- Separates the wet deck of a liquid-handling robot from its electrics. It stops spills, fingers and the fan's air at the foot of a sheet wall.
- Datum: the deck's surface at its rear edge; lengths run forward.
- Deck: a groove 3.2 mm wide and 3 mm deep, from 3.4 to 525.8 mm, with round ends.
- Wall: 0.1 mm beside the groove. It starts 3 mm above the deck and has an opening for leads from 20 to 70 mm, up to 48 mm high.
- At the rear the wall has a turned-in flange, from 6 mm up, which reaches 4.5 mm forward at its bend.
- End panels: inner faces at 1.5 and 526.5 mm.
- Leads: one 12 mm bundle passes through an M20 cable gland at 45 mm, 27 mm up.
- Load: only the pull of the leads.
- Wiped with 70% ethanol; 200 a year.

The job is a long, low dam with one closed opening. A flat strip does both, so it is laser cut from 3 mm 5052-H32 without a bend, and anodised against the ethanol.

- **Thickness:** 3 mm leaves 0.1 mm of sealant on each side in the groove, and holds the cable gland without a backing plate.
- **Height:** 12 mm above the deck. It closes the 3 mm gap under the wall and overlaps the wall by 9 mm.
- **Lower edge:** it goes 3 mm down into the groove, but ends short of the groove's round ends. Above the deck the strip runs on and covers them, to 0.3 mm from each end panel.
- **Rear step:** above 5.5 mm the end is cut back to 5.2 mm, which clears the wall's flange and its bend.
- **Ear:** 66 mm wide and 56 mm high, it overlaps the opening by 8 mm at both sides and the top. Its 20.2 mm hole takes the gland, so the leads pass through a seal.

The part in CadQuery (millimetres):

```python
"""Kerb. Its ear closes the cable way, and carries the loom's gland."""

import cadquery as cq

SHEET = 1.5
SIDE_L = 528
CABLE_WAY = (20, 70), 48
KERB_Y, KERB_T, KERB_X, KERB_H, KERB_SINK, KERB_EAR = 195.3, 3, (5.2, 524), 12, 3, 8  # sealed into the deck, it keeps spills, fingers and the fan's air on their own sides
LOOM_GLAND = (sum(CABLE_WAY[0]) / 2, KERB_Y + KERB_T, 27)

(x0, x1), ((a, b), top) = KERB_X, CABLE_WAY
a, b, top = a - KERB_EAR, b + KERB_EAR, top + KERB_EAR
rear, front = SHEET + 0.3, SIDE_L - SHEET - 0.3

kerb = (
    cq.Workplane("XZ", origin=(0, KERB_Y, 0))
    .polyline([
        (x0, -KERB_SINK), (x1, -KERB_SINK), (x1, 0), (front, 0), (front, KERB_H),
        (b, KERB_H), (b, top), (a, top), (a, KERB_H),
        (x0, KERB_H), (x0, 5.5), (rear, 5.5), (rear, 0), (x0, 0),
    ])
    .close()
    .extrude(-KERB_T)
    .faces(">Y")
    .workplane(origin=LOOM_GLAND)
    .hole(20.2)
)

result = kerb
```
